A suspension arm on a small patrol vehicle needs a bearing housing at its inner end. The datum is the middle of the swing axis.

- Two fixed plates stand square to the axis, their facing sides 51 mm either side of the datum.
- A bush goes into each end of the housing: 14 mm outside, 10 mm long, with a flange 18 mm across and 1.5 mm thick that runs against the plate.
- The arm is 10 mm structural steel plate. Its straight edge, 82 mm long and centred on the datum, will be cut to meet the housing, and the joint is permanent.
- The arm swings 5° each way without binding.
- A kerb strike puts 1.3 kN across the axis at each bush.
- The bushes must line up after the arm is finished.
- Wet roads and grit. 200 a year.

The joint to the arm comes first: a weld along an 82 mm edge. S235 welds readily to structural steel, so the housing is a plain sleeve, turned and drilled from bar.

Its length follows from the gap. From 102 mm between the plates I take two 1.5 mm flanges and 0.5 mm of end play, which leaves 98.5 mm. The bushes then sit as far apart as the gap allows, which keeps their load down when a wheel is struck rearward.

The outside is 20 mm. That leaves 3 mm of steel round the bushes, and an end face wider than their 18 mm flanges.

Welding pulls a bore out of true, so the 14 mm seat is reamed afterward, in one pass from end to end. A sleeve with its full 14 mm bore before welding would leave the reamer nothing to cut and the bushes out of line, so it is drilled to 13.5 mm and the reamer takes the last 0.5 mm. The chamfers are turned to 0.75 mm, of which the reamer leaves 0.5 mm to lead the bushes in.

CAD program (build123d, mm):

```python
"""Swing eye."""

import math
from build123d import *

Z = Vector(0, 0, 1)
ADD = Mode.ADD
plate_t = 4
bulkhead_ys = (420, 526)  # their rear faces
eye_od = 20
bush_od, bush_flange = 14, 1.5
end_play = 0.5
ream = 0.5  # left in the bore, which is reamed to bush_od after welding


def outline(points, grow=0):
    """A face through points (u, v) or (u, v, corner radius), grown all round."""
    corners = [Vector(p[0], p[1]) for p in points]
    turn = math.copysign(1, sum(a.cross(b).Z for a, b in zip(corners, corners[1:] + corners[:1])))
    runs = []
    for a, b, c, p in zip(corners[-1:] + corners, corners, corners[1:] + corners[:1], points):
        u, v = (b - a).normalized(), (c - b).normalized()
        b = b + (u + v).cross(Z) * (turn * grow / (1 + u.dot(v)))
        if len(p) > 2 and p[2]:
            r = p[2] + grow * turn * math.copysign(1, u.cross(v).Z)
            half = math.acos(u.dot(v)) / 2
            runs.append((b - u * r * math.tan(half), b + (v - u).normalized() * r * (1 / math.cos(half) - 1), b + v * r * math.tan(half)))
        else:
            runs.append((b,))
    edges = []
    for run, following in zip(runs, runs[1:] + runs[:1]):
        if len(run) == 3:
            edges.append(Edge.make_three_point_arc(*run))
        if (following[0] - run[-1]).length > 1e-6:
            edges.append(Edge.make_line(run[-1], following[0]))
    return Face(Wire(edges))


def turned(profile, mode=ADD, at=Plane.XY, grow=0):
    """A profile (radius, z) revolved about the plane's normal."""
    revolve(at.location * (Plane.XZ * outline(profile, grow)), Axis(at.origin, at.z_dir), mode=mode)


def swing_eye_length():
    return bulkhead_ys[1] - bulkhead_ys[0] - plate_t - 2 * bush_flange - end_play


bore = bush_od - ream
d = eye_od
length = swing_eye_length()
c = 0.5 + ream / 2  # 0.5 is left after reaming

with BuildPart() as p:
    a, b, h = bore / 2, d / 2, length / 2
    turned([(a, c - h), (a + c, -h), (b, -h), (b, h), (a + c, h), (a, h - c)])

result = p.part
```
